Each end of a cart's switch cabinet needs a part that squares up the open end of its sheet shell and holds a removable end panel of about 8 kg. The shell is a folded 2 mm steel box, 580 mm wide with its 3 mm front frame and 800 mm high outside, with 4 mm outer bend radii at the back, and this part is welded across its end; the panel arrives with four M6 screws, 20 mm in from the sides and 95 mm from top and bottom. Hands and equipment must pass through an opening of at least 450 × 650 mm, the cabinet stands indoors, and 50 parts are needed a year.

A flat ring cut from one sheet keeps the shell square without corner joints of its own. It is laser-cut from 3 mm DC01, which welds readily to the shell and is coated with it.

The outline repeats the shell's 580 × 800 mm, with 4 mm corner radii that run flush with the folds at the back. The sides of the ring are 35 mm wide, which leaves an opening of 510 × 730 mm.

Three millimetres are too thin for a lasting M6 thread, so the four holes are 8.7 mm wide and take pressed-in clinch nuts. A nut's body is 11 mm across. At 20 mm from the outer edge it clears the shell's wall by more than 10 mm, and keeps 9.5 mm of sheet toward the opening.

The ring is symmetrical, so both ends of the cabinet use the same part.

The model, in CadQuery:

```python
"""Cabinet end frame."""

import cadquery as cq

X0, X1, Z0, Z1 = -515, 65, 400, 1200
SHEET_T, FRAME_T, STILE, PANEL_SCREW_IN = 2, 3, 35, (20, 95)
CLINCH_HOLE = 8.7

width, height = X1 - X0, Z1 - Z0
across, up = PANEL_SCREW_IN

frame = (
    cq.Workplane("XZ", origin=((X0 + X1) / 2, 0, (Z0 + Z1) / 2))
    .rect(width, height)
    .rect(width - 2 * STILE, height - 2 * STILE)
    .extrude(-FRAME_T)
    .edges("|Y")
    .fillet(2 * SHEET_T)
    .faces("<Y")
    .workplane(centerOption="CenterOfBoundBox")
    .rect(width - 2 * across, height - 2 * up, forConstruction=True)
    .vertices()
    .hole(CLINCH_HOLE)
)

result = frame
```
